- Covers the six screws that hold a robot arm's link to its joint, and makes the surface flush.
- It lies in a recess 91.8 mm across that runs from the seam between two links to a shoulder 20 mm away. The link beyond is 94 mm across at the arm's base joint, and 93.4 mm where a joint lies across the link.
- The screw heads sit 0.2 mm below the recess's floor at their middle. They are flat and the floor is round, so two edges of each head come about level with it.
- Across the seam an identical cover turns with the next link. The two must not rub.
- Both links are already in place when it goes on, so it can't be slid over an end.
- Fitters take it off to service the joint and put it back.
- No load but handling. Dust, damp and drips.
- 120 a year.

A closed ring can't get past the links, so this one is slit and sprung on from the side. With a wall of 1.05 mm, even bending it out flat strains the surface by only 0.525 / 46.5 = 1.1%, which PA12 takes again and again.

The outside is 94 mm, level with the link at the base joint. Where the link is 93.4 mm across, the band stands 0.3 mm proud of it, so the surface isn't flush there yet: the casting must be made 94 mm across all round where it meets the recess. The inside is 91.9 mm and leaves 0.05 mm for a peelable adhesive tape, which holds the band without screws or clips.

It is 19.4 mm wide. It starts 0.4 mm from the seam, so two neighbours pass each other 0.8 mm apart, and it ends 0.2 mm short of the shoulder. The slit is 0.6 mm, narrow enough to look closed. It keeps dirt off the screws but doesn't seal; water can enter there.

Printing from nylon powder needs no tool. The white material is left unpainted, as paint would crack when the band is opened.

The part in build123d (millimetres):

```python
"""Large band. Slit, sprung over a link's screws and laid on peelable adhesive tape."""

import math
from typing import NamedTuple
from build123d import *

BAND_W = 20
BAND_T = 1.1
BAND_TAPE = 0.05


class Joint(NamedTuple):
    """One size of joint. z runs along its axis from the seam toward the output. The band uses only skin, and the rebate worked out from it."""

    skin: float  # diameter of the links round it
    seat: float  # where the links slide on
    radial: tuple  # angles of the screws that hold a link
    radial_l: float
    top: float  # outer face of the bell
    plate: float  # its thickness
    nose: float  # output bearing and gear sleeve
    race: float  # the rollers' circle
    ring_w: float
    bell_circle: float
    bell_bolt: float
    bell_bolts: int
    bell_bolt_l: float
    gear: float  # circular spline
    gear_w: float
    gear_circle: float
    gear_bolt: float
    gear_bolts: int
    gear_bolt_l: float
    pitch: float  # of the teeth
    cup: float  # depth of the flexspline beyond the circular spline
    boss: float
    boss_t: float
    boss_bore: float
    boss_circle: float
    boss_bolt: float
    boss_bolt_l: float
    boss_pin: tuple  # two dowels share the circle with six screws
    stator: float
    stack: float
    coil: float  # height of the end windings
    air: float  # the stator's bore
    rotor: float  # the rotor's bore
    lead: float  # radius at which the motor's leads leave
    brake_d: float
    ratio: int
    rated: float  # N m
    peak: float
    speed: float  # degrees a second

    rebate = property(lambda j: j.skin - 2 * BAND_T)
    pilot = property(lambda j: round(j.pitch) + 3)
    ring_top = property(lambda j: j.top - j.plate)
    ring_low = property(lambda j: j.ring_top - j.ring_w)
    gear_top = property(lambda j: j.ring_low - j.cup)
    gear_low = property(lambda j: j.gear_top - j.gear_w)
    bulkhead = property(lambda j: j.gear_low - BULKHEAD)
    stack_top = property(lambda j: j.bulkhead - COIL_GAP - j.coil)
    stack_low = property(lambda j: j.stack_top - j.stack)
    shield = property(lambda j: j.stack_low - j.coil - COIL_GAP)
    housing_end = property(lambda j: j.shield - SHIELD_STEP)
    brake = property(lambda j: j.shield - SHIELD_T)
    board = property(lambda j: j.brake - BRAKE_T - BRAKE_POST)
    tube_end = property(lambda j: j.board - BOARD_T - TUBE_PROUD)
    clamp = property(lambda j: j.ring_low - j.boss_t)
    tube_top = property(lambda j: j.clamp - CLAMP_T + TUBE_SEAT[-1])
    shield_circle = property(lambda j: min(j.stator + 7, j.seat - 6.5))
    seal_z = property(lambda j: j.gear_top + 8)


BULKHEAD = 6.2
COIL_GAP = 0.8
SHIELD_T = 4
SHIELD_STEP = 1.5
TUBE_PROUD = 1.8
TUBE_SEAT = (2.5, 9, 10.5)  # how deep in the clamp ring the pilot, the thread and its run-out end
BRAKE_T = 9
BRAKE_POST = 4
BOARD_T = 1.6
CLAMP_T = 3
LARGE = Joint(94, 82, (50, 90, 130, 230, 270, 310), 10, 47, 5, 70, 51, 11, 40, 4, 12, 12, 70, 7.5, 62, 3, 12, 40, 50.8, 21.3, 32, 4, 16, 24, 5, 16, (4, 12), 70, 10, 5, 51, 40, 31, 56, 120, 60, 85, 80)


def broken(profile):
    """The corners (radius, z) of a turned outline; a third number chamfers that corner."""
    corners = []
    for before, here, after in zip([profile[-1], *profile], profile, [*profile[1:], profile[0]]):
        if len(here) == 2:
            corners.append(here)
            continue
        for other in (before, after):
            part = here[2] / math.dist(here[:2], other[:2])
            corners.append(tuple(a + (b - a) * part for a, b in zip(here[:2], other)))
    return corners


def half_section(profile):
    with BuildSketch(Plane.XZ) as half:
        with BuildLine():
            Polyline(*broken(profile), close=True)
        make_face()
    return half.sketch


def ring(bore, outside, low, high, edge=0):
    return [(d / 2, z, edge) if edge and d else (d / 2, z) for d, z in ((bore, low), (outside, low), (outside, high), (bore, high))]


j = LARGE

with BuildPart() as band:
    revolve(half_section(ring(j.rebate + 2 * BAND_TAPE, j.skin, 0.4, BAND_W - 0.2)), Axis.Z)
    Box(j.skin, 0.6, 3 * BAND_W, align=(Align.MIN, Align.CENTER, Align.CENTER), mode=Mode.SUBTRACT)

result = band.part
```
